The first segment of a prosthetic finger ends in two ears, 10.1 mm apart, and this part closes the open end between and above them, over the back of the motor. From the joint's axis, a 4.03 mm bush across the ears: the ears end round at 2.9 mm radius, the segment is 12.6 mm wide, its back is 5.1 mm up with 4 mm corners, and a step 2.2 mm deep is cut in that back for the last 9.5 mm. The motor, 10 mm across with its axis 1 mm below the joint's, ends 6 mm behind it, and its leads leave on one side. The housing's end wall stands 4.8 mm behind the axis. The next segment swings round the joint from 15 to 119 degrees, its bridge 5.8 mm away. Only knocks load the part, and 800 are wanted a year.

It is a cover with an awkward shape and hardly any load, so it is laser-sintered in PA12; at 800 a year a mould for this undercut piece isn't justified. Only its hole is reamed, to 4.1 mm, and the bush that runs through it holds it.

The nose is round about the joint at 5.1 mm radius. That meets the segment's back flush and leaves 0.7 mm to the swinging bridge. Its edges have the same 4 mm radius as the housing. A roof runs 9.4 mm back into the step, hollowed over the motor to 1 mm at its thinnest.

On one bush the lid could tip. The roof rests on the housing one way. The other way, a small heel meets the housing's end wall, on the side away from the leads. The underside is bevelled for the closed finger.

The part in OpenSCAD (millimetres):

```openscad
// Slide lid.

$fn = 96;

MODULE = 0.5;
TEETH = 20;
WORM_D = 6;
SECTOR_R = MODULE * TEETH / 2;
CENTRES = SECTOR_R + WORM_D / 2;
MOTOR_D = 10;
HALF_W = 6.3;
TOP = 14.1;
CORNER_R = 4;
MIDDLE_Z = 9;
EAR_R = 2.9;
EAR_Y = 5.05;
LID_L = 9.5;
HEEL_BACK = 4.65;
NOSE_BACK = 4.1;
LID_HOLE_D = 4.1;
eps = 0.01;

r = TOP - MIDDLE_Z;

module rect(u0, u1, v0, v1)
    polygon([[u0, v0], [u1, v0], [u1, v1], [u0, v1]]);

// Extrudes a sketch drawn in y, z.
module along_x(x0, x1)
    translate([x0, 0, 0]) rotate([90, 0, 90]) linear_extrude(x1 - x0) children();

// Extrudes a sketch drawn in x, z.
module along_y(y0, y1)
    translate([0, y1, 0]) rotate([90, 0, 0]) linear_extrude(y1 - y0) children();

// The rounded cross-section in y, z.
module section()
    offset(r = CORNER_R)
        square([2 * (HALF_W - CORNER_R), 2 * (r - CORNER_R)], center = true);

module rounded()
    hull() {
        rotate([90, 0, 0]) rotate_extrude()
            intersection() {
                rotate(90) section();
                rect(0, r + 1, -HALF_W - 1, HALF_W + 1);
            }
        along_x(0.1 - LID_L, 1 - LID_L) section();
    }

// The rounded nose that closes a housing, between its ears.
module lid() {
    difference() {
        rounded();
        along_x(-LID_L, -NOSE_BACK) {
            rect(-HALF_W - eps, HALF_W + eps, -r - eps, EAR_R + 0.05);
            translate([0, CENTRES - MIDDLE_Z]) circle(d = MOTOR_D + 0.2);
        }
        // room for the next segment when the finger is closed
        along_y(-HALF_W, HALF_W)
            polygon([[0.2, -r - 0.1], [-NOSE_BACK, 1 - r],
                     [-HEEL_BACK, 1 - r], [-HEEL_BACK, -r - 0.1]]);
    }
    // this heel keeps it from tipping; the ear seat trims its outer side
    along_y(-EAR_Y, -2.5) rect(-HEEL_BACK, -NOSE_BACK + eps, 1 - r, -1.5);
}

module ear_seats() {
    for (side = [0, 1])
        mirror([0, side, 0])
            along_y(EAR_Y - 0.2, HALF_W + eps)
                hull() {
                    polygon([[-LID_L, -6], [EAR_R + 0.05, -6], [-LID_L, EAR_R + 0.05]]);
                    circle(EAR_R + 0.05);
                }
    along_y(-HALF_W, HALF_W) circle(d = LID_HOLE_D);
}

difference() {
    lid();
    ear_seats();
}
```
